At the foot of a 775 kg inspection machine, a crosspiece ties two 80 mm square steel legs whose inner faces are 837 mm apart. Its underside is level with the legs' lower ends, where 25 mm foot plates lie under both, and its top, 60 mm higher, carries a sheet sill and earth terminals. Measured from the middle of the top, the sill's M5 screws come at -300, 0 and 300 mm along and 21 mm outward; an M5 earth terminal sits at 150 mm along, 3 mm outward, and the rear piece has a second at 205 mm along, 10 mm inward. When the machine is rolled, each castor pushes up on its foot plate with 1.9 kN, up to 245 mm inward of this piece's axis. Front and rear need one each, 600 a year, in a dry hall.

The piece has to hold the legs apart, take the castors' twist and offer threads on top. A length of S235 box section does all three and welds straight to the legs, so it is sawn to 837 mm.

- **Section:** 80 x 60 mm. The 80 matches the legs, and the 60 brings the top to the sill's height.
- **Wall:** 5 mm. If this tube alone took a castor's lever, it would be twisted with 1.9 kN x 245 mm = 466 N m. In the closed section that is 466 000 / (2 x 4125 x 5) = 11 MPa, so strength doesn't set the wall. The threads do: 5 mm holds six turns of M5, and no nuts are needed inside a closed tube.
- **Holes:** all five are in the top face, drilled and tapped after welding, so weld shrinkage doesn't shift them. The same piece, turned round, serves front and rear; at the front the hole at 205 mm stays empty.

The model, in build123d:

```python
"""Floor cross tube. The origin is the middle of the section, 30 below the middle of the top; x runs along the tube, y outward, z up."""

from build123d import *

X, Y, Z = Vector(1, 0, 0), Vector(0, 1, 0), Vector(0, 0, 1)
CUT = Mode.SUBTRACT
LOW = (Align.CENTER, Align.CENTER, Align.MIN)
SHEET = 1.5
HALF_W = 500
TUBE = 80
FRAME_X = HALF_W - SHEET
POST_AT_Y = 585
INNER_X = FRAME_X - TUBE
FRONT_SCREW_XS = (-300, 0, 300)
SILL_SCREW_Y = 606
EARTH_STUD = (150, 588)
SUPPLY_EARTH = (205, 575)


def plane(point, way, across=None):
    return Plane(origin=Vector(point), z_dir=way, x_dir=across or (Y if abs(way.X) > 0.9 else X))


def facing(point, way, across=None):
    return plane(point, way, across).location


def on_z(z, spots):
    return [Vector(x, y, z) for x, y in spots]


def pad(base, spots, size, r, depth, mode=Mode.ADD):
    """Rounded rectangles, raised along the plane's normal (sunk, if depth is negative)."""
    with BuildSketch(base) as shape:
        with Locations(*spots):
            RectangleRounded(*size, r) if r else Rectangle(*size)
    extrude(shape.sketch, depth, dir=base.z_dir, mode=mode)


def boss(points, way, d, length, mode=Mode.ADD):
    with Locations(*[facing(p, way) for p in points]):
        Cylinder(d / 2, length, align=LOW, mode=mode)


def drill(points, face, d, depth):
    """Holes into the face that looks along `face`."""
    boss(points, -face, d, depth, CUT)


def tube(base, size, wall, length):
    pad(base, [(0, 0)], size, 1.5 * wall, length)
    pad(base, [(0, 0)], (size[0] - 2 * wall, size[1] - 2 * wall), 0.5 * wall, length, CUT)


def crosswise(half, size, wall):
    tube(Plane.YZ.offset(-half), size, wall, 2 * half)


with BuildPart() as part:
    crosswise(INNER_X, (TUBE, 60), 5)
    drill(on_z(30, [(x, y - POST_AT_Y) for x, y in [EARTH_STUD, SUPPLY_EARTH] + [(x, SILL_SCREW_Y) for x in FRONT_SCREW_XS]]), Z, 5, 5)

result = part.part
```
